- Job: carry one side of a talking robot's deck above its base, and let people see the soft vocal tube under the deck.
- Datum: x from the robot's centreline, y rearward from the deck's front edge, z up from the base plate.
- Base plate: reaches x = -63; M3 bolts at x = -51, y = -8 and 202.
- Deck plate: underside at z = 200, y = 0 to 210, edge at x = -40. M3 screws come from above at x = -34.5, y = 6, 71, 120 and 198, into threads that this part carries.
- Vocal tube: reaches x = -25 just under the deck.
- To be seen from the side: rod ends and tube, z = 140 to 185.
- To be covered from the side: gears at z = 33 to 59, whose drives reach x = -32.
- Load: 60 N upwards, shared by the deck screws.
- Dry room; one a year.

One sheet can make wall, foot and top, so I laser-cut it from 1.5 mm stainless 304 and fold two flanges inwards. The foot flange is 18 mm wide. The top one is 33 mm, which reaches past the deck screws and stops at x = -28, 3 mm from the tube.

The front base bolt lies ahead of the deck, so the front edge slopes 15 mm forward to the foot.

The window runs from z = 112 to 188 and leaves posts of 11 and 18 mm. If the deck took none of the bending, the posts would see 60 N × 25.75 mm = 1,545 N mm. Over 29 × 1.5² / 6 = 10.9 mm³ that is 142 MPa, below the roughly 205 MPa at which this steel yields. Below the window the sheet stays whole and covers the gears.

A thickness of 1.5 mm holds only three turns of M3, so the top flange has 4.2 mm holes for self-clinching nuts.

CAD program (build123d, mm):

```python
"""Right side frame."""

from build123d import *

SHEET = 1.5
M3_CLEAR = 3.4
CLINCH_HOLE = 4.2
FRAME_W, FRAME_L, FRAME_H, FRAME_RAKE = 122, 210, 200, 15
FOOT_FLANGE, TOP_FLANGE = 18, 33
SILL, LINTEL, FRONT_POST, REAR_POST = 112, 188, 11, 18
FRAME_BOLT_X, FRAME_BOLT_Y = 51, (-8, 202)
DECK_SCREW_X = 34.5
NOSE_SCREW_Y, PORTAL_SCREW_Y, BACK_SCREW_Y = (6, 71), 120, 198
LOW = (Align.CENTER, Align.CENTER, Align.MIN)
HIGH = (Align.CENTER, Align.CENTER, Align.MAX)
REAR = (0, 1, 0)


def folded(plane, *corners, t=SHEET):
    """The section of a bent sheet, from the corners of its middle line."""
    with BuildSketch(plane) as section:
        with BuildLine():
            FilletPolyline(*corners, radius=1.5 * t)
        trace(line_width=t)
    return section.sketch


DECK_SCREW_Y = (*NOSE_SCREW_Y, PORTAL_SCREW_Y, BACK_SCREW_Y)


def make_left_side_frame():
    wall, edge, bend = (FRAME_W - SHEET) / 2, FRAME_W / 2, 2 * SHEET
    front = lambda z: -FRAME_RAKE * (FRAME_H - z) / FRAME_H
    with BuildPart() as frame:
        extrude(folded(Plane.XZ.offset(FRAME_RAKE), (edge - FOOT_FLANGE, SHEET / 2), (wall, SHEET / 2),
                       (wall, FRAME_H - SHEET / 2), (edge - TOP_FLANGE, FRAME_H - SHEET / 2)), amount=FRAME_RAKE + FRAME_L, dir=REAR)
        with BuildSketch(Plane.YZ) as window:
            Polygon((front(SILL) + FRONT_POST, SILL), (FRAME_L - REAR_POST, SILL), (FRAME_L - REAR_POST, LINTEL),
                    (front(LINTEL) + FRONT_POST, LINTEL), align=None)
            fillet(window.vertices(), 1)
            Polygon((-FRAME_RAKE, bend), (0, FRAME_H - bend), (0, FRAME_H), (-FRAME_RAKE, FRAME_H), align=None)
        extrude(amount=edge, mode=Mode.SUBTRACT)
        with Locations(*[(FRAME_BOLT_X, y) for y in FRAME_BOLT_Y]):
            Cylinder(M3_CLEAR / 2, SHEET, align=LOW, mode=Mode.SUBTRACT)
        with Locations(*[(DECK_SCREW_X, y, FRAME_H) for y in DECK_SCREW_Y]):
            Cylinder(CLINCH_HOLE / 2, SHEET, align=HIGH, mode=Mode.SUBTRACT)
    return frame.part


with BuildPart() as frame:
    add(make_left_side_frame())
    mirror(about=Plane.YZ, mode=Mode.REPLACE)

result = frame.part
```
